The track rollers turn on standing axles in silty water, and each end needs a running surface for its lip seal. That surface must also keep the bearing's inner ring in place along the axle.

Take the outer face of the inner ring as zero. The frame's wall stands at 12. The seal, 25 × 42 × 7, sits in the roller from 1 to 8 with its lip outward. The axle is 19.99 in diameter and slides in from one end, so your part must go on by hand after the bearing. Water must not creep along the axle into the bearing.

The roller turns at up to 50 r/min, with grit at the lip. Quantity: 360 a year.

Grit under a lip cuts a groove in soft steel, so the surface must be hard and must not rust. I choose stainless 420, turned and bored from bar, hardened, then plunge-ground on the outside. Plunge grinding leaves no spiral that could pump water past the lip.

The outside is 25, for the seal. The length is 11.9, which leaves 0.1 to the wall: the roller slips in between the frame's walls, and the inner ring can hardly move.

The bore is 20.08, so the sleeve slides over the 19.99 axle by hand. Retaining compound fills the 0.09 and closes the path along the axle. A press fit would seal too, but it couldn't be pushed on by hand. Both outer edges have a 0.5 chamfer, so the lip isn't cut as it goes on.

The model, in build123d:

```python
"""Roller sleeve."""

from build123d import *

ROLLER_W = 96
AXLE_D = 20
AXLE_COLLAR = 25
WHEEL_BEARING_W = 12
SEAL_W = 7
WHEEL_SEAT, SLEEVE_BORE = WHEEL_BEARING_W + SEAL_W + 1, AXLE_D + 0.08
BEAM_W = 112
BEAM_T = 4
BEAM_IN = BEAM_W - 2 * BEAM_T
CUT, UP = Mode.SUBTRACT, (Align.CENTER, Align.CENTER, Align.MIN)


def disc(d, z0, z1, mode=Mode.ADD):
    with Locations((0, 0, z0)):
        Cylinder(d / 2, z1 - z0, align=UP, mode=mode)


def turned(*steps, edge=0.5, lead=0):
    """A round body of steps (diameter, from, to), with both end edges chamfered; lead chamfers the shoulders too."""
    (d0, z0, _), (d1, _, z1) = steps[0], steps[-1]
    side = []
    for (below, _, z), (above, _, _) in zip(steps, steps[1:]):
        a, b = below / 2, above / 2
        c = lead if abs(b - a) > 1.5 * lead else abs(b - a)
        side += dict.fromkeys([(a, z), (b - c, z), (b, z + c)] if b > a else [(a, z - c), (a - c, z), (b, z)])
    with BuildPart() as body:
        with BuildSketch(Plane.XZ):
            Polygon((0, z0), (d0 / 2 - edge, z0), (d0 / 2, z0 + edge), *side, (d1 / 2, z1 - edge), (d1 / 2 - edge, z1), (0, z1), align=None)
        revolve(axis=Axis.Z)
    add(body.part)


length = BEAM_IN
wheel = ROLLER_W

long = (length - wheel) / 2 + WHEEL_SEAT - WHEEL_BEARING_W - 0.1
with BuildPart() as sleeve:
    turned((AXLE_COLLAR, 0, long))
    disc(SLEEVE_BORE, 0, long, CUT)

result = sleeve.part
```
